This is the frame of an electric slider that carries 85 kg over 700 mm. Measure from its base, its centreline and the end away from the motor; the end housings stand 878 mm apart.

Eight M6 bolts hold it to the machine bed at ±71 mm, 28, 276, 562 and 848 mm along. Two 6 mm dowels in the bed locate it, 58 and 820 mm along, both 71 mm out on the far side (-x), which is the left as one looks toward the motor. They stand less than 5 mm high. Two 15 mm rails, 870 mm long, lie at ±45.5 mm, 8 mm up. Each has 15 M5 threads in its foot, at 60 mm pitch from 19 mm. The near rail (+x) is the reference; the moving carriage aligns the other. The carriage is 125 mm wide up to 40 mm high, 108 up to 52 and 93 up to 58.

Each housing has four M6 screws at ±71 mm, 7.5 and 34.5 mm high, entering up to 15 mm. The motor's adds 5 mm dowels at ±71, 21 high. A 106 mm seal band lies 58 mm high on 3 x 1.5 mm magnet strips at ±51. Drop-in 4 mm switches sit 52 mm high.

A crash pulls 10 kN on either housing, up to 43 mm high. Earth passes through both ends. Expect chips. The whole axis may weigh 20 kg; 3,000 a year.

A solid block of 878 x 160 x 58 mm would weigh 22 kg, more than the whole axis may. An extruded 6063-T6 channel weighs about 6 kg, and its die also forms the lips, magnet seats and switch grooves. It is anodised first. Base, rail beds, ends and holes are machined afterwards, so the end faces are bare for earth.

The side walls are about 16 mm thick, which leaves 4 mm between the 7 mm bolt holes and the carriage's room. They also take the housings' threads, 17 mm deep. A crash can pull above the upper two screws, which then take about 10 x 35.5 / 27 = 13 kN, or 6.6 kN each.

The lips leave a 96 mm opening: 1.5 mm on each side of the carriage's neck, and 5 mm of overlap under each edge of the band. They begin 2.5 mm outside the rails' centrelines and would block a driver, so the rails are screwed from below. Counterbores 3.2 mm deep sink the heads and leave 4.8 mm under them.

The reference rail lies against a 3 mm shoulder. The other shoulder stands 0.3 mm clear, so the carriage can align that rail.

The model, in CadQuery:

```python
"""Body."""

import math
import cadquery as cq

BODY_L = 878
PITCH = {2: 0.4, 3: 0.5, 4: 0.7, 5: 0.8, 6: 1, 8: 1.25}
CLEAR = {2: 2.4, 3: 3.4, 4: 4.5, 5: 5.5, 6: 6.6}
REAM_STOCK, REAM_ROOM = 0.2, 1  # a reamed hole is drilled so much narrower and deeper
RAIL_X = 45.5
RAIL_Z = 8
RAIL_W = 15
RAIL_H = 15
RAIL_PITCH = 60
RAIL_HOLES = 15
RAIL_SINK_D, RAIL_SINK = 10.5, 3.2  # the screws' heads lie sunk in the body's base, where a torque driver stands on them
RAIL_EDGE_X, RAIL_EDGE_Z = RAIL_X + RAIL_W / 2, RAIL_Z + 3  # the shoulder that the near rail lies against
RAIL_PLAY = 0.3  # the far rail's shoulder stands clear: the carriage aligns that rail
BED_X = RAIL_X - RAIL_W / 2 - 1.5  # where the raised bed begins
WIDTH = 160
SIDE_X = 79.3
LEDGE_Z = 44.5
DECK_X = 64
DECK_Z = 58
FLOOR_Z = 6
LIP_X, LIP_Z = 48, 53.5  # the opening under the band
WALL_X = 56.5  # inside of the upper wall
BAY_X, BAY_Z = 63.5, 41.5  # room for the blocks under the ledge
STRIP_X, STRIP_W, STRIP_T = 51, 3, 1.5  # magnet strips
STRIP_PLAY = 0.1
GROOVE_X, GROOVE_Z, GROOVE_D, GROOVE_MOUTH = 61.3, 52, 4.3, 3.2  # C-slot for 4 mm round switches
BODY_SECTION = [
    (WIDTH / 2 - 0.5, 0), (WIDTH / 2, 0.5), (WIDTH / 2, 4.5, 1), (SIDE_X, 6.5, 1), (SIDE_X, LEDGE_Z, 2), (DECK_X, LEDGE_Z, 0.5), (DECK_X, 56, 1.5), (DECK_X - 3, DECK_Z, 3),
    (LIP_X, DECK_Z, 0.4), (LIP_X, LIP_Z, 0.5), (WALL_X, LIP_Z, 1), (WALL_X, BAY_Z, 1), (BAY_X, BAY_Z, 1), (BAY_X, RAIL_EDGE_Z, 1),
    (RAIL_EDGE_X, RAIL_EDGE_Z), (RAIL_EDGE_X, RAIL_Z), (BED_X, RAIL_Z), (BED_X - 2, FLOOR_Z, 2),
]
BOLT_X = 71  # mounting holes, housing screws and dowels
MOUNT_HOLE_D = 7  # for M6 bolts
MOUNT_HOLE_YS = (28, 276, 562, 848)
BOLT_ZS = (7.5, 34.5)
BOLT_THREAD = 17
DOWEL_Z = 21
DOWEL_D = 5
DOWEL_IN = 7
DOWEL_FIT = 0.02  # tight in one piece, free in the other
DOWEL_PRESS = DOWEL_D - DOWEL_FIT
PIN_D, PIN_DEEP, PIN_SLOT = 6, 5, 8  # H7 hole and slot for the user's dowels
BASE_PIN_YS = (58, 820)  # under the far ledge
BOLTS = [(s * BOLT_X, z) for s in (1, -1) for z in BOLT_ZS]
DOWELS = [(s * BOLT_X, DOWEL_Z) for s in (1, -1)]
FORE = cq.Plane((0, 0, 0), (1, 0, 0), (0, -1, 0))
AFT = cq.Plane((0, BODY_L, 0), (-1, 0, 0), (0, 1, 0))
DOWN = cq.Plane((0, BODY_L / 2, 0), (1, 0, 0), (0, 0, -1))


def outline(corners):
    """A face through the corners, rounded where a corner has a radius."""
    points = [c[:2] for c in corners]
    face = cq.Sketch().polygon(points + points[:1])
    for u, v, radius in (c for c in corners if len(c) == 3):
        face = face.vertices(cq.selectors.NearestToPointSelector((u, v, 0))).fillet(radius).reset()
    return face


def symmetric(half):
    return outline(half + [(-c[0], *c[1:]) for c in reversed(half)])


def drilled(d, depth, point=140):
    """A blind hole from z = 0 down, with the drill's point."""
    tip = depth + d / 2 / math.tan(math.radians(point / 2))
    return (
        cq.Workplane("XZ")
        .polyline([(0, 0), (0, -tip), (d / 2, -depth), (d / 2, 0)])
        .close()
        .revolve(360, (0, 0, 0), (0, 1, 0))
    )


def reamed(d, depth):
    """A blind dowel hole from z = 0 down, drilled deeper than it is reamed."""
    return drilled(d - REAM_STOCK, depth + REAM_ROOM).union(cq.Workplane("XY").circle(d / 2).extrude(-depth))


def tapped(d, depth):
    """A blind thread from z = 0 down, drilled three pitches deeper."""
    return drilled(d - PITCH[d], depth + 3 * PITCH[d]).union(cq.Workplane("XY").circle(d / 2).extrude(-depth))


def placed(hole, plane, points):
    """The hole at each of the points on the plane."""
    shape = hole.val()
    return cq.Workplane(plane).pushPoints(points).eachpoint(lambda loc: shape.moved(loc), True)


def body_section():
    return (
        symmetric(BODY_SECTION)
        .push([(-RAIL_EDGE_X - RAIL_PLAY / 2, RAIL_Z + RAIL_H / 2)])  # the far shoulder stands clear
        .rect(RAIL_PLAY, RAIL_H, mode="s")
        .reset()
        .push([(s * GROOVE_X, GROOVE_Z) for s in (1, -1)])
        .circle(GROOVE_D / 2, mode="s")
        .reset()
        .push([(s * DECK_X, GROOVE_Z) for s in (1, -1)])
        .rect(2 * (DECK_X - GROOVE_X), GROOVE_MOUTH, mode="s")
        .reset()
        .push([(s * STRIP_X, DECK_Z) for s in (1, -1)])
        .rect(STRIP_W + 2 * STRIP_PLAY, 2 * STRIP_T, mode="s")
        .reset()
    )


body = cq.Workplane("XZ", origin=(0, BODY_L, 0)).placeSketch(body_section()).extrude(BODY_L)
body = (
    body.copyWorkplane(cq.Workplane("XY", origin=(0, 0, LEDGE_Z)))
    .pushPoints([(s * BOLT_X, y) for s in (1, -1) for y in MOUNT_HOLE_YS])
    .hole(MOUNT_HOLE_D, LEDGE_Z)
)
body = (  # rail bed 15, bolted from below
    body.copyWorkplane(cq.Workplane(DOWN))
    .rarray(2 * RAIL_X, RAIL_PITCH, 2, RAIL_HOLES)
    .cboreHole(CLEAR[5], RAIL_SINK_D, RAIL_SINK, RAIL_Z)
)
for way in (FORE, AFT):
    body = body.cut(placed(tapped(6, BOLT_THREAD), way, BOLTS))
body = body.cut(placed(drilled(DOWEL_PRESS, DOWEL_IN + REAM_ROOM), AFT, DOWELS))
body = body.cut(
    cq.Workplane("XY", origin=(-BOLT_X, BASE_PIN_YS[0], 0)).slot2D(PIN_SLOT, PIN_D, 90).extrude(PIN_DEEP)
)
body = body.cut(
    reamed(PIN_D, PIN_DEEP).rotate((0, 0, 0), (1, 0, 0), 180).translate((-BOLT_X, BASE_PIN_YS[1], 0))
)

result = body
```
